The toy robot's left shin needs a dark outer panel. It covers a screw hole, and it should make the leg widen toward the foot.

Sizes are from the wheel's axle (x, backward), the floor (y) and the leg's middle plane (z, outward). The shin's flat side lies at z 18.5, with corners at (-15, 31), (22, 31), (19.5, 62), (-11.5, 99), (-43, 97.5) and (-43, 74.5) and a 1.5 mm rounded edge. The foot hides its lower end: the foot's top rises from about y 40 at x -17 to 41 at x 18. The screw hole is 6.1 mm wide, at (-33, 81). Holes at (-26, 88.5) and (5, 55) run right through sockets that end 4.5 mm below the flat; they are 3.1 mm wide under a 0.3 mm chamfer at the mouth, and 3.0 mm at the far end.

Stay inside z 34, so that the foot takes the knocks. Pull: 40 N. Yearly number: 50,000.

To widen the leg downward, the panel's face leans: it stands about 5 mm off the shin at the top and 10 mm at the bottom, where it reaches about z 28, well inside the limit.

The lower edge slopes from y 41.3 to 43 and so follows the foot's top with a gap of one to two millimetres. The other edges stay inside the shin's flat, and the upper front covers the screw hole.

At up to 10 mm thick it has to be hollow. It is injection moulded in ABS with a nominal 1.3 mm wall, a short drafted skirt, and a bevel that draws the face in by 3 mm. The inside leans a little less than the outside, so the face is about 0.95 mm thick at the top and 1.7 mm at the bottom; ABS still fills the thin end of so small a panel.

The two holes lie far apart along the panel's diagonal, so two pegs also keep it from turning. Each is a cross of two ribs, crushed by 0.1 mm at each end as it goes in. They point along the mould's pull. The estimate of 50 N a peg leaves room over the 40 N pull, and a pull test has to confirm it.

CAD program (CadQuery, mm):

```python
"""Shin panel left."""

import math
import cadquery as cq

FLOW = math.inf  # a rounding that takes all of both its edges
TRIM = 1.3
SLIGHT = 0.6
PEG_D = 3
PEG_LENGTH = 4.5
PEG_RIB = 1
CRUSH = 0.1
SHIN_SIDE = 18.5
SHIN_PANEL = [(-17, 41.3, 5), (18, 43, 7), (17, 62, FLOW), (-13, 96.5, 4), (-40, 95.5, 4), (-40, 75, FLOW)]
SHIN_PEGS = [(-26, 88.5), (5, 55)]


def mean_of(values):
    return sum(values) / len(values)


def inward(outline):
    """The inward normals of the edges before and after each corner."""
    normals = [cq.Vector(a[1] - b[1], b[0] - a[0], 0).normalized() for a, b in zip(outline, outline[1:] + outline[:1])]
    return list(zip(normals[-1:] + normals[:-1], normals))


def inset(outline, by):
    """The outline drawn in by one distance, or by a pair of them at each corner."""
    out = []
    for k, ((x, y, r), (m, n)) in enumerate(zip(outline, inward(outline))):
        a, b = by[k] if isinstance(by, list) else (by, by)
        sine, cosine = m.cross(n).z, m.dot(n)
        move = (m + n) * ((a + b) / 2 / (1 + cosine)) + (m - n) * ((a - b) / 2 / max(1 - cosine, 0.4))
        out.append((x + move.x, y + move.y, r and max(r - min(a, b) * sine / (1 + cosine), min(r, 0.3))))
    return out


def spans(points, radii, lengths):
    """Straights (two points) and curves (three) along a polygon; it is closed if it has as many lengths as points. The last rounding may run into a point of radius None."""
    count, cuts, out = len(points), [], []
    for k, length in enumerate(lengths):
        p, q, r, s = points[k], points[(k + 1) % count], radii[k], radii[(k + 1) % count]
        r, s = (FLOW, 0) if s is None else (r, s)
        a, b = min(r / length, 0.45), min(s / length, 0.45)
        a, b = (0.5, 0.5) if r == s == FLOW else (1 - b, b) if r == FLOW else (a, 1 - a) if s == FLOW else (a, b)
        cuts.append((p + (q - p) * a, q + (p - q) * b, FLOW not in (r, s)))
    for k, (start, end, straight) in enumerate(cuts):
        out += [[cuts[k - 1][1], points[k], start]] * bool(radii[k]) + [[start, end]] * straight
    return out


def ring(z, outline):
    points = [cq.Vector(x, y, z) for x, y, _ in outline]
    return spans(points, [r for *_, r in outline], [(q - p).Length for p, q in zip(points, points[1:] + points[:1])])


def edge_along(points):
    return cq.Edge.makeBezier(list(points)) if len(points) > 2 else cq.Edge.makeLine(*points)


def rim(curves):
    return cq.Wire.assembleEdges([edge_along(c) for c in curves])


def slopes(a, b):
    """How far each edge leans in from station a to station b, at each corner, in radians."""
    return [
        [math.atan2(n.dot(cq.Vector(q[0] - p[0], q[1] - p[1], 0)), abs(b[0] - a[0])) for n in pair]
        for p, q, pair in zip(a[1], b[1], inward(a[1]))
    ]


def hollowed(stations, wall):
    """The stations of the surface that lies one wall inside. It runs past the first station, which is the open side."""
    out = []
    leans = [slopes(a, b) for a, b in zip(stations, stations[1:])]
    for k, (z, outline, r) in enumerate(stations):
        before, after = leans[max(k - 1, 0)], leans[min(k, len(leans) - 1)]
        mean = [[((a + b) / 2, (b - a) / 2) for a, b in zip(p, q)] for p, q in zip(before, after)]
        if k == 0:
            rise = -wall / 2
        elif k == len(leans):
            rise = -wall
        else:
            rise = -wall * mean_of([math.sin(a) / math.cos(d) for p in mean for a, d in p])
        by = [tuple((wall / math.cos(d) + rise * math.sin(a)) / math.cos(a) for a, d in p) for p in mean]
        out.append((z + rise, inset(outline, by), r and max(r - wall * 0.6, min(r, 0.4))))
    return out


def band(nets, sections=9):
    """The faces of one band around the body: ruled where it is straight from level to level, lofted where it is rounded."""
    if len(nets[0][0]) == 2:
        return [cq.Face.makeRuledSurface(*(edge_along(c) for c in zip(*net))) for net in nets]
    wires = []
    for k in range(sections):
        t = k / (sections - 1)
        wires.append(rim([[a * (1 - t) ** 2 + b * (2 * t * (1 - t)) + c * t ** 2 for a, b, c in net] for net in nets]))
    # the sides have four edges, the ends of the loft have more
    return [face for face in cq.Solid.makeLoft(wires).Faces() if len(face.Edges()) == 4]


def body(stations, wall=0, lean=0, about=0):
    """A solid lofted through stations, from its parting outward; with wall, the room inside. lean tilts its far face about y = about."""
    z0, z1 = stations[0][0], stations[-1][0]
    stations = hollowed(stations, wall) if wall else stations
    z, outline, edge = stations[-1]
    levels = [(z, outline) for z, outline, _ in stations] + [(z, inset(outline, edge))]
    rings = [
        [[p + cq.Vector(0, 0, lean * (p.y - about) * (p.z - z0) / (z1 - z0)) for p in curve] for curve in ring(*level)]
        for level in levels
    ]
    steps = [mean_of([(q[0] - p[0]).Length for p, q in zip(a, b)]) for a, b in zip(rings, rings[1:])]
    radii = [0, *(r for *_, r in stations[1:]), None]
    columns = [list(zip(*(spans(column, radii, steps) for column in zip(*curves)))) for curves in zip(*rings)]
    faces = [cq.Face.makeFromWires(rim(rings[0])), cq.Face.makeFromWires(rim(rings[-1]))]
    for nets in zip(*columns):
        faces += band(nets)
    return cq.Solid.makeSolid(cq.Shell.makeShell(faces))


def pillow(outline, z0, z1, bevel, edge=1.2, skirt=0.35):
    """Stations of a trim cap: a drafted skirt, then a bevel up to its face."""
    return [(z0, outline, 0), (z0 + (z1 - z0) * skirt, inset(outline, abs(z1 - z0) * skirt * 0.04), edge), (z1, inset(outline, bevel), edge)]


def peg(height):
    """Two crossed ribs with a lead-in of 25 degrees. They rise by height above the seat, into the wall of a hollow cap."""
    length = PEG_LENGTH + height
    base = cq.Workplane("XY", origin=(0, 0, -PEG_LENGTH))
    along, across = (
        base.slot2D(PEG_D + 2 * CRUSH, PEG_RIB, turn).extrude(length, taper=-SLIGHT) for turn in (0, 90)
    )
    tip, rise = (PEG_D - 0.8) / 2, length + 0.1
    lead_in = cq.Solid.makeCone(tip, tip + rise * math.tan(math.radians(25)), rise, cq.Vector(0, 0, -PEG_LENGTH))
    return along.union(across).intersect(cq.Workplane(obj=lead_in))


def cap(stations, spots, lean, about):
    """A hollow piece of trim, with its pegs."""
    seat, top = stations[0][0], stations[-1][0]
    part = cq.Workplane(obj=body(stations, lean=lean, about=about))
    part = part.cut(cq.Workplane(obj=body(stations, TRIM, lean, about)), clean=False)
    for x, y in spots:
        # each peg ends halfway through the tilted face
        height = top + lean * (y - about) - TRIM / 2 - seat
        part = part.union(peg(height).translate((x, y, seat)), clean=False)
    return part


PANEL_SHELL, PANEL_TILT = pillow(SHIN_PANEL, SHIN_SIDE, 26, 3), dict(lean=-0.09, about=70)

result = cap(PANEL_SHELL, SHIN_PEGS, **PANEL_TILT)
```
